- Underside of a floating toy manta boat for pool and sea. The hull floods and must drain. 50,000 a year.
- Datum: hull centre on the seam; y aft, z up; mm.
- Upper shell: meets at z 0 on an outline through (0, −64.5), (±40, −19), (±92.5, 24.2), (±40, 31), (0, 75.5). Screw bosses end near z −1.2 at (0, −54), (0, 66), (±65, 15).
- Camera capsule: tub of radius 22 down to z −10.5, then a window of radius 13 centred at z −14.5. Lug feet at z −5.1 on radius 35, every 60°. Screwed ears at (±41.5, 0), underside z −1.5.
- Two drive struts, 18 x 4.8, centred (±50.5, 5.2), top z −2.8; screws at y 6 and 11.2, wires at y 0.2. Each drive's wires carry a grommet, 6.6 x 4, that must pass up through the shell with them.
- Charging socket, 5 across, at (0, 53), foot z 1. Tail, 2.8 across, leaves at the stern.
- Loads: 110 N down on the capsule; 70 N sideways on a drive at z −14.
- The window must clear a table; the drives' own feet reach z −30.

The shell has to locate everything under the boat and still let water through. I mould it in ABS with a 1.3 mm skin, drafted to draw downwards.

- A lip 0.6 mm high registers the upper shell, with 0.2 mm of play.
- The window passes a hole of 13.6 mm radius. Beside it, two hollow fins reach z −30, which is 2.5 mm below the window, so they take the table and the knocks. Each has a 1.5 mm drain.
- Ribs 1.2 mm thick stand under four capsule lugs and carry the 110 N down into the belly.
- Each strut enters a deep socket with 0.1 mm of play all round. The socket's walls share the sideways pull with the two screws.
- A split stand holds the charging socket; its 3 mm slot passes the wires.
- Fourteen slots, 1.6 mm wide, fill and drain the hull.
- Screw heads sit in wells, out of harm's way.

CAD program (CadQuery, mm):

```python
"""Lower shell."""

import math
import cadquery as cq

SEAM_Z = 30  # the seam above the soles of the guards and skegs
DRAFT, PIN_DRAFT = 1, 0.6
SEAT_PLAY = 0.15  # across a moulded seat for a part that is glued or shut in
SPAN, NOSE_Y, STERN_Y = 185, -64.5, 75.5
PLAN = [(0, NOSE_Y), (8, -61.5), (20, -47), (40, -19), (60, -0.5), (80, 12.5), (88, 18.3), (91.2, 21.1), (SPAN / 2, 24.2),
        (91, 27), (87, 28.1), (78, 27.8), (58, 27), (40, 31), (22, 48), (8, 70), (0, STERN_Y)]  # half the outline, nose to stern
TIP_ROUND = 7  # the wing closes over this length
KEEL = ((0, 12.8), (15, 12.6), (30, 11.4), (45, 8.5), (60, 5.6), (75, 3.6), (93, 2.7))  # depth of the belly along the span
BILGE = (0.04, 0.1)  # the belly's sections are so much fuller than an ellipse, forward and aft
SECTIONS = 65
WALL, RIM = 1.3, 2.3  # skin, and width of the rim at the seam
SEAM_LEAN = 0.2  # each half is widest this far past the seam, which gives its draft
LIP_INSET = 1.3
LIP_H = 0.6
HUMP_TOP = 11.7
SOCKET_Y = 53
SOCKET_D = 5
SOCKET_L = 7
TAG_SEAL_L = 2.4
SOCKET_Z = HUMP_TOP - WALL  # its shoulder
SOCKET_FOOT = SOCKET_Z - SOCKET_L - TAG_SEAL_L
STAND_TOP, STAND_SLOT = 5.2, 3  # the lower shell's stand for the socket, and the slot for its lug and its wires
VENT_W = 1.6
VENTS = [*[(x, -28.5, 7) for x in (-8, -4, 0, 4, 8)], *[(x, 43, 12) for x in (-3, 0, 3)],
         *[(s * x, y, length) for s in (-1, 1) for x, y, length in ((58.5, 13, 12), (72, 17.5, 8), (76, 18.8, 7))]]  # x, y, length
GUARD_X, GUARD_SIZE, GUARD_ROUND, GUARD_DRAIN = 18.5, (16, 4.8), 1, 1.5  # a hollow fin each side of the camera's window, outside its field, takes knocks and grit
REST_ANGLES, REST_SIZE = (60, 120, 240, 300), (4.5, 1.2)  # ribs under four of the capsule's lugs
M2 = dict(clear=2.2, well=4.4)
M17 = dict(clear=1.9, well=3.8)
LONG = 8
TIP_ROOM = 0.6  # under a screw's tip
RIB = 1.1
TUB_Z = -10.5
WINDOW_R = 13
WINDOW_GAP = 0.6
JOINT_Z = 1.5
FLANGE_Z = -1.5
TOP_FLANGE_T = 2
LUG_R = 35
LUG_FOOT = JOINT_Z + TOP_FLANGE_T - LONG - TIP_ROOM
EAR_X = 41.5
GROMMET_HEAD = (6.6, 4)
TAIL_EYE_Y = 66
END_SCREWS = [(0, y, -2.4, -1.2, M2) for y in (-54, TAIL_EYE_Y)]
EAR_SCREWS = [(s * EAR_X, 0, -3.2, FLANGE_Z, M2) for s in (-1, 1)]
WING_SCREWS = [(s * 65, 15, -2.2, -1.1, M17) for s in (-1, 1)]
HULL_SCREWS = END_SCREWS + EAR_SCREWS + WING_SCREWS  # x, y, seat, top, screw
TAIL_ROOT = 2.8
POD_X = 50.5
POD_Y = -4
STRUT_Y, STRUT_L, STRUT_T, STRUT_TOP = 9.2, 18, 4.8, -2.8
STRUT_WIRE_Y, STRUT_SCREWS_Y = 4.2, (10, 15.2)
PLATE_T = 1.2


def peg(x, y, z0, z1, d, draft=0):
    """A round boss or hole, d across at z0, that narrows by its draft toward z1."""
    at, up, h = cq.Vector(x, y, z0), cq.Vector(0, 0, z1 - z0), abs(z1 - z0)
    if draft:
        return cq.Solid.makeCone(d / 2, d / 2 - h * math.tan(math.radians(draft)), h, at, up)
    return cq.Solid.makeCylinder(d / 2, h, at, up)


def block(x0, x1, y0, y1, z0, z1, draft=0):
    """A rib or pocket, of these sizes at z0, that narrows by its draft toward z1."""
    lean = abs(z1 - z0) * math.tan(math.radians(draft))
    ends = [cq.Wire.makePolygon([cq.Vector(x0 + k, y0 + k, z), cq.Vector(x1 - k, y0 + k, z),
                                 cq.Vector(x1 - k, y1 - k, z), cq.Vector(x0 + k, y1 - k, z)], close=True)
            for k, z in ((0, z0), (lean, z1))]
    return cq.Solid.makeLoft(ends, True)


def sampled(edge):
    return [(edge.positionAt(k / 800), edge.tangentAt(k / 800)) for k in range(801)]


def read_off(curve, x):
    """The y of a curve of points with rising x."""
    low, high = 0, len(curve)
    while low < high:
        middle = (low + high) // 2
        if x <= curve[middle][0]:
            high = middle
        else:
            low = middle + 1
    k = min(max(low, 1), len(curve) - 1)
    (x0, y0), (x1, y1) = curve[k - 1], curve[k]
    return y0 + (y1 - y0) * (x - x0) / (x1 - x0)


def span_curve(heights):
    both = [cq.Vector(-x, z, 0) for x, z in heights[:0:-1]] + [cq.Vector(x, z, 0) for x, z in heights]
    return [(p.x, p.y) for p, _ in sampled(cq.Edge.makeSpline(both))]


PLAN_CURVE = sampled(cq.Edge.makeSpline([cq.Vector(x, y, 0) for x, y in PLAN],
                                        tangents=[cq.Vector(1, 0, 0), cq.Vector(-1, 0, 0)], scale=False))
KEEL_CURVE = span_curve(KEEL)


def half_outline(inset):
    return [(p.x - inset * t.y, p.y + inset * t.x) for p, t in PLAN_CURVE]


def outline(inset):
    """The hull's plan as a closed wire, that far inside the seam."""
    half = half_outline(inset)[::5]
    return cq.Workplane("XY").spline(half + [(-x, y) for x, y in half[-2:0:-1]], periodic=True, makeWire=True)


def edges_of(inset):
    """The leading and the trailing edge, each from the centre line to the tip."""
    half = half_outline(inset)
    tip = half.index(max(half))
    return half[:tip + 1], half[:tip - 1:-1]


def wing(inset, thinner, level):
    """The hull from tip to tip, lofted through ovals that lie fore and aft and are widest at level.
    inset and thinner take off the plan and the height. The ovals start on the trailing edge."""
    leading, trailing = edges_of(inset)
    reach, sections = leading[-1][0], []
    turns = [math.radians(a) for a in range(0, 361, 20)]
    fore, aft = BILGE
    for k in range(SECTIONS):
        x = reach * math.sin(math.radians(88 * (2 * k / (SECTIONS - 1) - 1)))
        front, back = read_off(leading, abs(x)), read_off(trailing, abs(x))
        closing = math.sqrt(1 - max(1 - (reach - abs(x)) / (TIP_ROUND - inset), 0) ** 2)
        rise = (read_off(KEEL_CURVE, x) - thinner + level) * closing
        points = []
        for t in turns:
            full = 1 + (fore + (aft - fore) * (1 + math.cos(t)) / 2) * math.sin(2 * t) ** 2
            points.append(cq.Vector(x, (front + back) / 2 + (back - front) / 2 * full * math.cos(t), level + rise * full * math.sin(t)))
        section = cq.Edge.makeSpline(points, tangents=[cq.Vector(0, 0, rise)] * 2, parameters=turns, scale=False)
        sections.append(cq.Wire.assembleEdges([section]))
    return cq.Solid.makeLoft(sections)


def belly(depth):
    """The lower shell's skin (0), the middle of its wall (0.5) or its room (1), which runs up past the lip."""
    return wing(depth * RIM, depth * WALL, SEAM_LEAN + LIP_H * (depth == 1))


def tail_notch():
    return cq.Solid.makeCylinder(TAIL_ROOT / 2, 12, cq.Vector(0, STERN_Y - 5, 0), cq.Vector(0, 1, 0))


def oval(x, y, z0, z1, size, draft=0):
    """A boss or slot with round ends, of this length and width at z0, that narrows by its draft toward z1. It lies fore and aft."""
    plane = cq.Plane(origin=(x, y, z0), xDir=(0, 1, 0), normal=(0, 0, z1 - z0))
    return cq.Workplane(plane).slot2D(*size).extrude(abs(z1 - z0), taper=draft).val()


def strut(x, y, z0, z1, more):
    """The section of a pod's strut, grown by more at z1, where it is narrowest."""
    return oval(x, y, z1, z0, (STRUT_L + 2 * more, STRUT_T + 2 * more), -DRAFT)


def belly_pockets():
    """What is sunk in from below: screw wells and sockets for the struts."""
    return [*[peg(x, y, seat, -SEAM_Z / 2, screw["well"], -PIN_DRAFT) for x, y, seat, _, screw in HULL_SCREWS],
            *[strut(s * POD_X, POD_Y + STRUT_Y, -SEAM_Z / 2, STRUT_TOP, 0.1) for s in (-1, 1)]]


def socket_stand():
    """Two cheeks that carry the charging socket, with its wires between them."""
    post = peg(0, SOCKET_Y, STAND_TOP, -SEAM_Z / 2, SOCKET_D + 2 * RIB + 0.2, -PIN_DRAFT)
    return post.cut(peg(0, SOCKET_Y, SOCKET_FOOT, STAND_TOP, SOCKET_D + SEAT_PLAY, -DRAFT),
                    block(-STAND_SLOT / 2, STAND_SLOT / 2, SOCKET_Y - SOCKET_D, SOCKET_Y + SOCKET_D, STAND_TOP, -SEAM_Z / 2, PIN_DRAFT))


def guards(inset=0):
    """The two fins beside the window, or a body that far inside each."""
    fins = cq.Workplane(obj=cq.Compound.makeCompound(
        [oval(s * GUARD_X, 0, inset - SEAM_Z, TUB_Z / 2, [size - 2 * inset for size in GUARD_SIZE], -DRAFT) for s in (-1, 1)]))
    return fins if inset else fins.faces("<Z").edges().fillet(GUARD_ROUND)


rest_l, rest_t = REST_SIZE
rest = block(LUG_R - rest_l / 2, LUG_R + rest_l / 2, -rest_t / 2, rest_t / 2, LUG_FOOT, -SEAM_Z / 2, -PIN_DRAFT)
mounts = [*[peg(x, y, top, -SEAM_Z / 2, screw["well"] + 2 * RIB, -DRAFT) for x, y, _, top, screw in HULL_SCREWS],
          *[strut(s * POD_X, POD_Y + STRUT_Y, -SEAM_Z / 2, STRUT_TOP + PLATE_T, 0.1 + RIB) for s in (-1, 1)],
          *[rest.rotate(cq.Vector(0, 0, 0), cq.Vector(0, 0, 1), a) for a in REST_ANGLES]]
pockets, stand = belly_pockets(), socket_stand().intersect(belly(0.5))
drains = [peg(s * GUARD_X, 0, WALL - SEAM_Z, -SEAM_Z, GUARD_DRAIN) for s in (-1, 1)]
screw_holes = [peg(x, y, seat, top, screw["clear"]) for x, y, seat, top, screw in HULL_SCREWS]

openings = cq.Workplane("XY").circle(WINDOW_R + WINDOW_GAP)
for x, y, length in VENTS:
    openings = openings.moveTo(x, y).slot2D(length, VENT_W, 90)
openings = (
    openings
    .pushPoints([(s * POD_X, POD_Y + STRUT_WIRE_Y) for s in (-1, 1)])
    .slot2D(*(size + SEAT_PLAY for size in GROMMET_HEAD), 90)
    .pushPoints([(s * POD_X, POD_Y + y) for s in (-1, 1) for y in STRUT_SCREWS_Y])
    .circle(M2["clear"] / 2)
    .extrude(-SEAM_Z / 2)
)

result = (
    cq.Workplane(obj=belly(0))
    .union(guards())
    .cut(cq.Workplane("XY").box(SPAN + 10, SPAN + 10, SEAM_Z, centered=(True, True, False)))
    .union(outline(LIP_INSET).extrude(LIP_H))
    .cut(cq.Workplane(obj=belly(1).cut(*mounts)))
    .union(cq.Workplane(obj=stand))
    .cut(cq.Compound.makeCompound(pockets))
    .cut(guards(WALL))
    .cut(cq.Compound.makeCompound(drains))
    .cut(cq.Compound.makeCompound(screw_holes))
    .cut(openings)
    .cut(tail_notch())
)
```
